This is the rear inner wall of a food robot's serving tunnel, with the floor and roof that belong to it. It hides the frame and cables, and gets splashed and wiped. Heights are from the floor, depths from the robot's upright axis. The tunnel runs from 513 to 1,180 mm high and is about 208 mm deep at mid-height; the tower is 224 mm wide at its middle seam, and below 596 mm its sides flare out, to about 290 mm at the tunnel's floor.

A matching front wall meets it at the axis. Two pairs of 20 × 10 mm tray bars pass through, 40 mm to each side, at 704 and 930 mm. Frame straps hold it by screws 14 mm to each side at those heights, 229.5 mm deep. The outer skin is screwed on from inside the tunnel, 77 mm to each side at 733, 886 and 959 mm. Three 48 × 20 mm boards at 569, 731 and 959 mm look through it, each with a lamp and a light sensor 18 mm apart. In front of each board a dark window, 132 × 9 × 1.5 mm, is stuck to the tunnel's face and keeps splashes out. A pedestal 225 mm across rises through the floor. 2,000 a year.

So many holes, bosses and curves in one washable wall call for a moulding, and 2,000 a year should pay for the tool. It is painted ABS, 3 mm thick: the tunnel's face, with a cheek on each side that reaches back to the skin.

The cheeks have 1° of draft. Bar openings are 21 × 11 mm, half a millimetre clear all round. Skin screws sit in wells 8 mm across, so caps can close them and no head catches a dish or dirt. Hollow bosses on the back meet the frame straps and the boards.

Each lamp and each light sensor gets its own 10 × 6.4 mm eye with a 1.2 mm wall round it, ending 0.3 mm before the board. Without that wall the lamp would shine straight across to its sensor. Four small fingers at the roof lap almost 6 mm behind the front wall and keep the seam level. The floor's round notch leaves a little over 1 mm round the pedestal for a seal.

CAD program (CadQuery, mm):

```python
"""Rear liner, drawn ahead of the robot's upright axis, toward -y, and turned half round that axis into place. z is the height from the floor."""

from math import cos, radians, sin, tan
import cadquery as cq

WALL = 3
THIN = 2.5
DRAFT = 1
FINE_DRAFT = 0.6
SEAM = 0.3
BOSS_D, PILOT_D = 7, 2.8  # for 3.5 tapping screws
SMALL_BOSS_D, SMALL_PILOT_D = 6, 2.3  # for 2.9 tapping screws
CLEAR = {2: 2.4, 2.9: 3.4, 3: 3.4, 3.5: 4, 4: 4.5, 5: 5.5, 6: 6.6, 8: 9}
EGG = [(150, 462), (167, 476), (193, 505), (210, 530), (226, 568), (237, 615), (246, 700), (250, 830), (246, 950), (241, 1005), (234, 1050),
       (223, 1100), (214, 1127), (200, 1150), (178, 1170), (150, 1182), (115, 1190), (60, 1197), (6, 1200)]
TUNNEL = [(-20, 513), (0, 514), (60, 519), (110, 530), (145, 546), (166, 567), (181, 592), (200, 655), (207, 720), (209, 810), (208, 900), (203, 980),
          (193, 1047), (179, 1102), (155, 1140), (118, 1163), (60, 1175), (0, 1179), (-20, 1180)]
TOWER_HALF = 112
FLARE_Z = 596
FLARE_R = 115
CAP_X, CAP_ZS, SCREW_CAP_D, SCREW_WELL = 77, (733, 886, 959), 8, 4.5
SENSOR_ZS = (569, 731, 959)
SENSOR_EYE, SENSOR_EYE_X, HOOD_T, SENSOR_STAND = (10, 6.4), 9, 1.2, (20, 10, 10)
FINGER_W = 1.8
FINGER_H = 3
FINGER_LAP = 6
CROWN_FINGERS = (62, -74, 86, -98)
TUBE_H = 15
UPRIGHT_X = 40
UPRIGHT_Y = 222
RUNG_SCREW_X = 14
TRAY_ZS, BOTTOM_TRAY_Z = (715, 941), 553
TRAY_T = 3
PAN_T = 3
BEARER_W = 20
BEARER_H = 10
PAN_ZS = [z - TRAY_T - PAN_T for z in TRAY_ZS]
BEARER_ZS = [z - BEARER_H / 2 for z in PAN_ZS]
PEDESTAL_R = 113
PEDESTAL_Z = 510
SEAL_GAP = 1.25
PCB_INSET = 4.5
SENSOR_BOARD = (48, 20)
AHEAD = (0, -1, 0)
ASTERN = (0, 1, 0)
FAR = 1400


def front(x, reach, z):
    """The plane that faces forward, so far ahead of the axis."""
    return cq.Plane((x, -reach, z), (1, 0, 0), AHEAD)


SENSOR_SCREW_X = SENSOR_BOARD[0] / 2 - PCB_INSET


def slope(length, angle):
    return length * tan(radians(angle))


def pegs(planes, d, start, end, angle=-FINE_DRAFT):
    """Round pegs that are d across on their planes and widen by the angle along the normals."""
    cone = cq.Solid.makeCone(d / 2 + slope(start, angle), d / 2 + slope(end, angle), end - start, cq.Vector(0, 0, start))
    return cq.Workplane(obj=cq.Compound.makeCompound([cone.moved(p.location) for p in planes]))


def drawn(plane, w, h, r, start, end, angle=-DRAFT):
    """A drafted prism with a rounded oblong section, w by h on the plane; it widens by the angle along the plane's normal."""
    sections = []
    for height in (start, end):
        grow = slope(height, angle)
        section = cq.Sketch().rect(w + 2 * grow, h + 2 * grow).vertices().fillet(r + grow)
        sections.append(section.moved(cq.Location((0, 0, height))))
    return cq.Workplane(plane).placeSketch(*sections).loft(ruled=True)


def meridian(points, inset=0):
    """The (y, z) points of a smooth line ahead of the axis through (reach, height) points, moved toward the axis by inset."""
    line = cq.Edge.makeSpline([cq.Vector(0, -reach, z) for reach, z in points])
    steps = [k / (3 * len(points)) for k in range(3 * len(points) + 1)]
    moved = [line.positionAt(t) + line.tangentAt(t).cross(cq.Vector(1, 0, 0)) * inset for t in steps]
    return [(p.y, p.z) for p in moved]


def egg(inset=0):
    points = meridian(EGG, inset)
    return (
        cq.Workplane("YZ")
        .spline(points)
        .lineTo(0, points[-1][1])
        .lineTo(0, points[0][1])
        .close()
        .revolve(360, (0, 0, 0), (0, 1, 0))
        .rotate((0, 0, 0), (0, 0, 1), 180)
    )


def tunnel(grow=0):
    return cq.Workplane("YZ", origin=(-FAR / 2, 0, 0)).spline(meridian(TUNNEL, -grow)).close().extrude(FAR)


TUNNEL_POINTS = cq.Workplane("YZ").spline(meridian(TUNNEL)).val().positions([k / 2000 for k in range(2001)])


def tunnel_reach(z):
    return round(-min(TUNNEL_POINTS, key=lambda p: abs(p.z - z)).y, 1)


def flanks(inset=0):
    """What is cut from the egg on both sides: upright cheeks that flare into the bowl, drafted toward the middle seam."""
    r = FLARE_R + inset
    middle, end = [(TOWER_HALF + FLARE_R + r * cos(radians(a)), FLARE_Z + r * sin(radians(a))) for a in (220, 260)]
    section = (
        cq.Workplane("XZ")
        .moveTo(TOWER_HALF - inset, FLARE_Z)
        .threePointArc(middle, end)
        .lineTo(FAR / 4, end[1])
        .lineTo(FAR / 4, FAR)
        .lineTo(TOWER_HALF - inset, FAR)
        .close()
    )
    way = cq.Vector(slope(1, DRAFT), -1, slope(1, DRAFT))
    cheek = cq.Solid.extrudeLinear(cq.Face.makeFromWires(section.val()).translate(way * -60), way * 400)
    return cq.Workplane(obj=cheek).mirror("YZ", union=True)


def ahead_of(reach):
    return cq.Workplane("XY", origin=(-FAR / 2, -reach - FAR, -FAR / 2)).box(FAR, FAR, 2 * FAR, centered=False)


def roof_z():
    """The height of the roof's outer face at the middle seam."""
    upright = cq.Edge.makeLine(cq.Vector(0, -SEAM / 2, FAR / 2), cq.Vector(0, -SEAM / 2, FAR))
    return max(v.Z for v in upright.intersect(tunnel(WALL).val()).Vertices())


def on_seam(x, z):
    return cq.Plane((x, -SEAM / 2, z), (-1, 0, 0), ASTERN)


def finger_tip(x, z):
    """A finger that laps across the middle seam, behind the other half's wall."""
    return drawn(on_seam(x, z + (FINGER_H + SEAM) / 2), FINGER_W, FINGER_H, 0.5, 0, FINGER_LAP)


def finger_root(x, z, length, angle):
    """The rib that carries a finger."""
    return drawn(on_seam(x, z + FINGER_H / 2 - SEAM), FINGER_W + SEAM, FINGER_H + 4 * SEAM, 0.5, -length, 0, angle)


def skin_seats():
    """The floors of the screws' wells in the liner."""
    return [front(x, tunnel_reach(z) + SCREW_WELL, z) for z in CAP_ZS for x in (-CAP_X, CAP_X)]


def sensor_seats(x, gap=0):
    return [front(s * x, tunnel_reach(z) + stand - gap, z) for z, stand in zip(SENSOR_ZS, SENSOR_STAND) for s in (-1, 1)]


def rung_seats():
    return [front(x, UPRIGHT_Y + TUBE_H / 2, z) for z in BEARER_ZS for x in (-RUNG_SCREW_X, RUNG_SCREW_X)]


def sprue_stub():
    return front(0, UPRIGHT_Y + TUBE_H / 2, sum(BEARER_ZS) / 2)


def floor_notch():
    floor = cq.Plane((0, 0, PEDESTAL_Z), (1, 0, 0), (0, 0, 1))
    return pegs([floor], 2 * (PEDESTAL_R - slope(BOTTOM_TRAY_Z - PEDESTAL_Z, FINE_DRAFT) + SEAL_GAP), -20, 50, DRAFT)


def add_screw_wells(body, seats):
    return (
        body.union(pegs(seats, SCREW_CAP_D + 4, -10, THIN).cut(tunnel(WALL / 2)))
        .cut(pegs(seats, SCREW_CAP_D, -10, 0))
        .cut(pegs(seats, CLEAR[3.5], -1, 4, FINE_DRAFT))
    )


def add_liner_bosses(body, planes, d, pilot):
    return (
        body.union(pegs(planes, d, -35, 0).cut(tunnel(WALL / 2)))
        .cut(pegs(planes, pilot, -35, 1, FINE_DRAFT).cut(tunnel(WALL - 1)))
    )


def liner():
    core = ahead_of(-10).cut(flanks(WALL)).cut(tunnel(WALL))
    shell = (
        egg(WALL + SEAM)
        .intersect(ahead_of(SEAM / 2))
        .cut(flanks())
        .cut(tunnel())
        .cut(core)
        .cut(floor_notch())
    )
    for z in BEARER_ZS:
        for x in (-UPRIGHT_X, UPRIGHT_X):
            shell = shell.cut(drawn(front(x, tunnel_reach(z), z), BEARER_W + 1, BEARER_H + 1, 0.5, -2, 6, DRAFT))
    shell = add_screw_wells(shell, skin_seats())
    shell = add_liner_bosses(shell, rung_seats(), BOSS_D, PILOT_D)
    shell = shell.union(pegs([sprue_stub()], 4, -30, 0).cut(tunnel(WALL / 2)))
    top = roof_z()
    for x in CROWN_FINGERS:
        shell = shell.union(finger_root(x, top, 8, FINE_DRAFT)).union(finger_tip(x, top))
    return shell


shell = add_liner_bosses(liner(), sensor_seats(SENSOR_SCREW_X), SMALL_BOSS_D, SMALL_PILOT_D)
eyes = sensor_seats(SENSOR_EYE_X, SEAM)
for p in eyes:
    hood = drawn(p, SENSOR_EYE[0] + 2 * HOOD_T, SENSOR_EYE[1] + 2 * HOOD_T, 2, -35, 0, -FINE_DRAFT)
    shell = shell.union(hood.cut(tunnel(WALL / 2)))
for p in eyes:
    shell = shell.cut(drawn(p, *SENSOR_EYE, 0.8, -35, 1, FINE_DRAFT))

result = shell
```
